A 6.3 kg battery in a sweeping robot rests on springy foam that pushes it up with about 500 N, and this piece holds it down. The pack is 118 mm wide with a 108 × 30 mm rubber pad on top; two M6 posts stand 78 mm either side of its middle, their tops level with the pad's. The same piece carries two M5 fixing points for the robot's cover, 116 mm either side of the middle, and a small sensor on two M3 screws, 20 mm apart fore and aft and 98 mm to one side; the air is dusty but dry, and 400 are made a year.

The job is a flat beam across two posts. It is cut by laser from 3 mm S235, 250 × 34 mm, and zinc plated.

Bending decides the section. Spread evenly over the pad, 500 N would give 250 × (78 − 27) = 12.8 N·m and 250 MPa, just over the steel's yield. But the pack is stiff and the bar bows, so the load moves to the pad's ends, 24 mm from each post: 250 × 24 = 6 N·m, or 118 MPa on 51 mm³. The margin rests on that shift, so I would measure the bow on the first one.

The ends run 47 mm past the posts to carry the cover's screws, which saves two brackets. Those M5 points get clinch nuts in 6.4 mm holes. The sensor's M3 threads are cut straight into the sheet, which is thick enough for them.

The part in build123d (millimetres):

```python
"""Battery bar."""

from build123d import *

SIDES = (1, -1)
FRONT_WELL = (116, -226, 255)


def both(points):
    return [(s * p[0], *p[1:]) for p in points for s in SIDES]


THICK = 3
CLEAR = {3: 3.4, 4: 4.5, 5: 5.5, 6: 6.6, 8: 9}
CLINCH = {3: 4.2, 4: 5.4, 5: 6.4, 6: 8.7}  # holes for clinch nuts: sheet alone holds a thread only where it is as thick as the screw


def grid(xs, ys):
    return [(x, y) for x in xs for y in ys]


POST_X = 78
SENSOR_X = 98

with BuildPart() as bar:
    with BuildSketch():
        RectangleRounded(2 * FRONT_WELL[0] + 18, 34, 5)
        for points, d in ((both([(POST_X, 0)]), CLEAR[6]), (both([(FRONT_WELL[0], 0)]), CLINCH[5]), (grid((SENSOR_X,), (-10, 10)), 3)):
            with Locations(*points):
                Circle(d / 2, mode=Mode.SUBTRACT)
    extrude(amount=THICK)

result = bar.part
```
